- Plain bearing between a pool robot's chassis and one of its track wheels. The chassis side is height 0.
- Inside: a fixed ABS stub, 30 mm across at the foot, 45 mm long, tapering 0.6° per side.
- Outside: an acetal wheel hub that turns at 22 rpm. Its bore is 34.95 mm at the foot, with the same taper, and it starts 2.2 mm from the chassis.
- A disc on the stub's end, at 45 mm, keeps wheel and bearing on.
- The chassis has two holes of 3.8 mm, 37 mm apart across the axis, to stop it from turning.
- Radial load: 110 N from a jammed track; up to about 430 N for a moment on a front wheel, which also drives the brush by a gear, when the brush jams.
- Always wet, chlorinated, with sand; no grease. It will wear and must be replaceable by hand.
- Four per robot, 120,000 a year.

This is the piece that should wear, instead of stub or wheel. HDPE slides on acetal with water alone, takes up no water and lets sand bed in. The load is light: even in a brush jam 430 N / (34 x 42 mm) = 0.3 MPa on average, and the wheel runs at only 40 mm/s.

It is an injection-moulded sleeve with a 2.2 mm wall. It follows the stub's taper, so it needs no machining and slips off when worn. The bore is 0.15 mm larger than the stub, for a push fit by hand, and 0.4 mm is left to the hub.

A flange 43 mm across and 2 mm thick keeps the hub's end off the chassis. Two 3.4 mm lugs on its back enter the chassis, so all sliding happens on the outside. The sleeve ends at 44.8 mm, 0.2 mm short of the disc, which therefore can't clamp it.

The part in CadQuery (millimetres):

```python
"""Wheel bushing."""

import math
import cadquery as cq


def tan(degrees):
    return math.tan(math.radians(degrees))


DRAFT = 0.6
STUB_D = 30
STUB_L = 45
BUSH_T, BUSH_LUGS = 2.2, 37


def pin(at, way, d, length, draft=DRAFT):
    """A round hole or peg, d across where it starts, that narrows on its way."""
    return cq.Workplane(obj=cq.Solid.makeCone(d / 2, d / 2 - length * tan(draft), length, cq.Vector(*at), cq.Vector(*way)))


def bush_bore(z):
    return STUB_D + 0.15 - 2 * z * tan(DRAFT)


r0, r1, top = bush_bore(0) / 2, bush_bore(STUB_L) / 2, STUB_L - 0.2
bush = (
    cq.Workplane("XZ")
    .polyline([
        (r0 + 0.5, 0),
        (r0 + 6.5, 0),
        (r0 + 6.5, BUSH_T - 0.2),
        (r0 + BUSH_T, BUSH_T - 0.2),
        (r1 + BUSH_T, top - 0.6),
        (r1 + BUSH_T - 0.6, top),
        (r1, top),
        (r0, 0.5),
    ])
    .close()
    .revolve(360, (0, 0, 0), (0, 1, 0))
)
for s in (-1, 1):
    bush = bush.union(pin((s * BUSH_LUGS / 2, 0, 0), (0, 0, -1), 3.4, 2.5, 2))  # lugs that key into the chassis

result = bush
```
